The carriage of a strip-sealed slide needs a cover for its top and for the places where the strip runs in and out. Datum: carriage centre, x along the travel, z from the slide's mounting face.

- Carriage: x ±42.5, y ±26, top at z 57. M2.5 threads at x ±13, y ±21.
- Tools seat on six pads, 13 x 7.5, at x 0, ±26, y ±21, up to z 60. Nothing else may touch a tool.
- The strip, 30 wide, lies on the slide's body at z 46.7. It leaves the body at x ±56 and arches through the carriage. Magnets in the body draw it back, but only from close by.
- The carriage's centre comes within 65.8 of the body's ends, where clamps 30 wide cover the last 9.5, up to z 48.3. The heads of their screws, 4.7 across, stand 5 from the ends at y ±8, up to z 49.7.
- Flux, glue and dust fall on it. In the robot z lies level; one slide travels level, the other up and down.
- Two per robot, 400 a year.

The cover is a 2 thick plate with a hollow nose at each end, moulded in ABS. Sheet metal could make the plate, but not the closed noses.

Its top lies at z 59, so the pads stand 1 proud through windows with 0.2 of play all round, and a tool touches only them. Four countersunk screws keep the top clear.

The noses reach x ±58.5, just past the strip's feet, and slope down to the body by 21°. On the slide that travels up and down, the upper slope so stands 69° from level, and dry dirt slides off all but the tip, 2 wide, and the ledge that the lip makes 3 below it, 5 wide; on the other slide the slopes stand upright, but the noses' upper flanks lie only 18° from level, and dirt stays on them until it is wiped off. Under each nose is a lip, 2 thick, that ends 0.6 above the body. It holds the strip down to about half a millimetre at its foot, where the magnets take over.

In an overrun the last 2 of each nose pass over a strip clamp, and the tip stops 7.3 from the body's end, at the rims of the clamp's screw heads. So the underside of the last 3 is cut across its whole width, up to 2 below the slope. That is z 51 at the tip, and clears the clamp by 2.7 and the screw heads by 1.3.

A cut as wide as the clamp and only 2 high, to z 49.3, would clear the clamp too. But it would leave the tips solid from x 53.5 to 58.5, 4 to 5 thick against walls of 2, and they would sink and warp in moulding.

The sides of the carriage stay open, since the plate needs no skirt there.

CAD program (CadQuery, mm):

```python
"""Slider cover. A lip under each nose keeps the sealing strip close to the body."""

import cadquery as cq

SIDES = (-1, 1)
CLEARANCE = {2.5: 2.9, 3: 3.4, 4: 4.5, 5: 5.5, 6: 6.6}
SINK = 2.24  # ISO 10642 head, in diameters
DRAFT = 0.6
BODY_TOP = 46.7
SLIDER_HALF = 42.5
SLIDER_W = 52
NOSE = 16
CARRIAGE_TOP = 57
SLIDER_COVER_T = 2
TOOL_X, TOOL_Y, PAD, COVER_SCREW_X = 26, 21, (13, 7.5), 13
NOSE_FALL = 6.4  # of a nose's slope, down to 1 beyond its tip
VISOR = 3  # the tips of the slider's noses pass over the strip clamps


def both(half):
    """Corners of the right half, and their mirror image."""
    return [*half, *((-x, y) for x, y in reversed(half))]


def across(corners):
    """A side profile (x, z), extruded beyond the whole width."""
    return cq.Workplane("XZ").polyline(corners).close().extrude(SLIDER_W, both=True)


COVER_SCREWS = [(a * COVER_SCREW_X, b * TOOL_Y) for a in SIDES for b in SIDES]
COVER_LOW, COVER_END = BODY_TOP + 0.6, SLIDER_HALF + 0.2


def slider_cover_skin(inset):
    top, tip, half = CARRIAGE_TOP + SLIDER_COVER_T - inset, SLIDER_HALF + NOSE - inset, SLIDER_W / 2 - inset
    side = across(both([(tip + 1, COVER_LOW), (tip + 1, top - NOSE_FALL + 0.3 * inset), (SLIDER_HALF, top)]))
    corners = both([(SLIDER_HALF, -half), (tip, 5.3 - 0.4 * inset - half), (tip, half - 5.3 + 0.4 * inset), (SLIDER_HALF, half)])
    plan = cq.Sketch().polygon([*corners, corners[0]]).vertices(">X or <X").fillet(2).reset()
    return (
        cq.Workplane("XY", origin=(0, 0, COVER_LOW))
        .placeSketch(plan)
        .extrude(top - COVER_LOW, taper=DRAFT)
        .intersect(side)
    )


def slider_cover_room():
    lip, beyond = SLIDER_HALF + NOSE - VISOR, SLIDER_HALF + NOSE + 1
    # Cut across the whole width, the tips are no thicker than the walls
    root = CARRIAGE_TOP - NOSE_FALL * (lip - SLIDER_HALF) / (beyond - SLIDER_HALF)
    within_lips = across(both([(lip - SLIDER_COVER_T, COVER_LOW), (lip - SLIDER_COVER_T - 0.15, CARRIAGE_TOP)]))
    middle = across(both([(COVER_END + 0.15, COVER_LOW), (COVER_END, CARRIAGE_TOP)]))
    room = slider_cover_skin(SLIDER_COVER_T).intersect(within_lips).union(middle)
    for s in SIDES:
        under_tip = [(s * lip, COVER_LOW), (s * beyond, COVER_LOW), (s * beyond, CARRIAGE_TOP - NOSE_FALL), (s * (lip + 0.05), root)]
        room = room.union(across(under_tip))
    return room


windows = (
    cq.Workplane("XY", origin=(0, 0, CARRIAGE_TOP))
    .rarray(TOOL_X, 2 * TOOL_Y, 3, 2)
    .rect(PAD[0] + 0.4, PAD[1] + 0.4)
    .extrude(SLIDER_COVER_T)
    .edges("|Z")
    .fillet(1)
)

cover = slider_cover_skin(0).cut(slider_cover_room()).cut(windows)

result = (
    cover.faces(">Z")
    .workplane(origin=(0, 0, 0))
    .pushPoints(COVER_SCREWS)
    .cskHole(CLEARANCE[2.5], SINK * 2.5, 90)
)
```
